This part guides the windings over the rear end of a stator and carries their terminals. Heights start at the stack's rear face, radii at the axis.

- Eight poles, 45° apart, each 6.7 mm wide with its slot liner. Each coil, of 0.85 mm wire, lies from radius 19.95 to 24.65 and builds up 3.9 mm. The liner's yoke wall is an octagon, its flats at 24.65 and its corners, between the poles, rounded to 12.05 mm.
- A 1.4 mm hole in the stack at radius 26.6, on +x.
- Four square pins, 0.8 × 7 mm, at radius 24.2, ±22.5° and ±67.5°. They pass through a 1 mm board.
- The end cap's room: octagon, 52.4 mm across flats, its corners rounded to 13.6 mm, closing in at 3°, 9.5 mm deep, round a 36 mm boss.
- On +x a notch in the cap's wall, 9 mm wide, narrowing 4° a side, out to 28.3 mm. A cable seal needs a floor there, 5 mm high.

Winding tension, 100 °C, 60 V. 30,000 a year.

One moulding can do all of this, so I use glass-filled, flame-retardant nylon, which stays stiff under wire tension at 100 °C. The mould parts on the face that lies on the stack.

An octagonal ring 6 mm high holds the coils from outside, and a 13 mm wide guard on each pole keeps them out of the bore. The coils reach 4.9 mm, so both stand 1.1 mm above them. Between ring and guard a saddle 1 mm thick carries the wire over the pole, with edges rounded to 0.8 mm.

Eight tongues reach 3 mm into the slots and bear on the liners between the coils. A 1.3 mm peg sets the angle. The pins are pressed into round 1.05 mm holes in posts; a 0.8 mm square is 1.13 mm across its corners, so they bite. On +x a tab 8.7 mm wide fills the cap's notch to a height of 5 mm. It is cored out to 1 mm walls.

CAD program (CadQuery, mm):

```python
"""Rear insulator. It also carries the four terminal pins, and on +x the tab that is the grommet's floor."""

import math
import cadquery as cq

CAP_FRAME = 56.6  # the castings at their parting line
OUTER_DRAFT = 1
INNER_DRAFT = 3
LEAD_IN = 0.4
POLES = 8
POLE_STEP = 360 / POLES
POLE_W = 6
SHOE_BACK = 19.6  # from the axis, along a pole
YOKE = 25
OCTAGON_CORE = 12.6  # every octagon's corner radius is its apothem less this
INDEX_AT = 26.6
LINER_T = 0.35
COIL_IN = SHOE_BACK + LINER_T
COIL_OUT = YOKE - LINER_T
INSULATOR_WALL, RING_H = 1, 6
RING_IN, RING_OUT = COIL_OUT, COIL_OUT + INSULATOR_WALL
GUARD_W = 13
SADDLE_W, SADDLE_R = POLE_W + 2 * LINER_T, 0.8
TONGUE_W, TONGUE_L = 4.2, 3
PLASTIC_DRAFT = 0.6
TERMINAL_AT, TERMINAL_POST_D, TERMINAL_POST_H, TERMINAL_HOLE = 24.2, 2.9, 3.6, 1.05
TERMINAL_ANGLES = [POLE_STEP * k for k in (-0.5, -1.5, 1.5, 0.5)]  # B-, A-, B+, A+
TAB_PLAY, LEAD_TAB_H = 0.15, 5  # the tab shuts the rear cap's notch under the grommet
PEG_D, PEG_H = 1.3, 1.5
PHASE_NOTCH_W = 9


def turned(body, angle):
    """A body turned about the z axis."""
    return body.rotate((0, 0, 0), (0, 0, 1), angle)


def octagon(apothem):
    tip = OCTAGON_CORE / math.cos(math.pi / POLES)
    angles = [math.radians(POLE_STEP * (k + 0.5)) for k in range(POLES)]
    return (
        cq.Workplane()
        .polyline([(tip * math.cos(a), tip * math.sin(a)) for a in angles])
        .close()
        .offset2D(apothem - OCTAGON_CORE)
    )


def insulator_frame():
    """The ring with a saddle and a guard on each pole; the stack lies under z = 0."""
    guard_at, arc = COIL_IN - INSULATOR_WALL / 2, RING_IN - OCTAGON_CORE
    frame = octagon(RING_OUT).extrude(RING_H, taper=PLASTIC_DRAFT)
    frame = frame.cut(octagon(RING_IN).extrude(RING_H, taper=-PLASTIC_DRAFT))

    saddle = (  # as wide as the lined pole; the wire turns over it
        cq.Workplane(origin=(guard_at, 0, 0))
        .box((RING_IN + RING_OUT) / 2 - guard_at, SADDLE_W, INSULATOR_WALL, centered=(False, True, False))
        .edges("|X and >Z")
        .fillet(SADDLE_R)
    )
    guard = (  # guard that keeps the coil out of the bore
        cq.Workplane(origin=(guard_at, 0, 0))
        .placeSketch(cq.Sketch().rect(INSULATOR_WALL, GUARD_W).vertices().fillet(0.4))
        .extrude(RING_H, taper=PLASTIC_DRAFT)
    )
    pole = saddle.union(guard)

    tongue = (  # bears on the liner between two coils, and hangs from a ledge of the ring
        cq.Workplane("YZ")
        .polyline(
            [
                (arc - INSULATOR_WALL, -TONGUE_L),
                (arc - LEAD_IN, -TONGUE_L),
                (arc, LEAD_IN - TONGUE_L),
                (arc, 0),
                (arc + INSULATOR_WALL / 2, 0),
                (arc + INSULATOR_WALL / 2, INSULATOR_WALL),
                (arc - INSULATOR_WALL, INSULATOR_WALL),
            ]
        )
        .close()
        .revolve(360, (0, 0), (0, 1))
        .intersect(cq.Workplane().box(2 * arc, TONGUE_W, 2 * arc, centered=(False, True, True)))
        .translate((OCTAGON_CORE / math.cos(math.pi / POLES), 0, 0))
    )

    for k in range(POLES):
        frame = frame.union(turned(pole, POLE_STEP * k))
    for k in range(POLES):
        frame = frame.union(turned(tongue, POLE_STEP * (k + 0.5)))
    return frame


def notch_width(width, depth):
    """The width of a drafted notch, so far from its mouth."""
    return width - 2 * depth * math.tan(math.radians(INNER_DRAFT + 1))


root, face, width = (RING_IN + RING_OUT) / 2, CAP_FRAME / 2, PHASE_NOTCH_W - 2 * TAB_PLAY
core_x, core_y = face - INSULATOR_WALL - RING_OUT, (notch_width(width, LEAD_TAB_H) - 3 * INSULATOR_WALL) / 2
insulator = insulator_frame()

post_r, post_back = TERMINAL_POST_D / 2, 0.7 * TERMINAL_POST_D
post = (
    cq.Workplane(origin=(TERMINAL_AT, 0, 0))
    .moveTo(0, -post_r)
    .lineTo(post_back, -post_r)
    .lineTo(post_back, post_r)
    .lineTo(0, post_r)
    .threePointArc((-post_r, 0), (0, -post_r))
    .close()
    .extrude(TERMINAL_POST_H, taper=PLASTIC_DRAFT)
)
pin_hole = (
    cq.Workplane(origin=(TERMINAL_AT, 0, INSULATOR_WALL))
    .circle(TERMINAL_HOLE / 2)
    .extrude(TERMINAL_POST_H)
)
for angle in TERMINAL_ANGLES:
    insulator = insulator.union(turned(post, angle)).cut(turned(pin_hole, angle))

# the tab leans as the notch and the cap's side do
tab_foot = face - root
tab_top = tab_foot - LEAD_TAB_H * math.tan(math.radians(OUTER_DRAFT))
tab = (
    cq.Workplane(origin=(root, 0, 0))
    .moveTo(tab_foot / 2, 0)
    .rect(tab_foot, width)
    .workplane(offset=LEAD_TAB_H, origin=(root, 0, 0))
    .moveTo(tab_top / 2, 0)
    .rect(tab_top, notch_width(width, LEAD_TAB_H))
    .loft(ruled=True)
)
core_at = (core_y + INSULATOR_WALL) / 2
cores = (  # cores it out
    cq.Workplane(origin=(RING_OUT + core_x / 2, 0, LEAD_TAB_H))
    .placeSketch(
        cq.Sketch()
        .push([(0, -core_at), (0, core_at)])
        .rect(core_x, core_y)
        .reset()
        .vertices()
        .fillet(0.4)
    )
    .extrude(INSULATOR_WALL - LEAD_TAB_H, taper=PLASTIC_DRAFT)
)
peg = (  # peg that clocks it on the stack
    cq.Workplane(origin=(INDEX_AT, 0, 0))
    .circle(PEG_D / 2)
    .extrude(-PEG_H)
    .faces("<Z")
    .chamfer(0.3)
)

result = insulator.union(tab).cut(cores).union(peg)
```
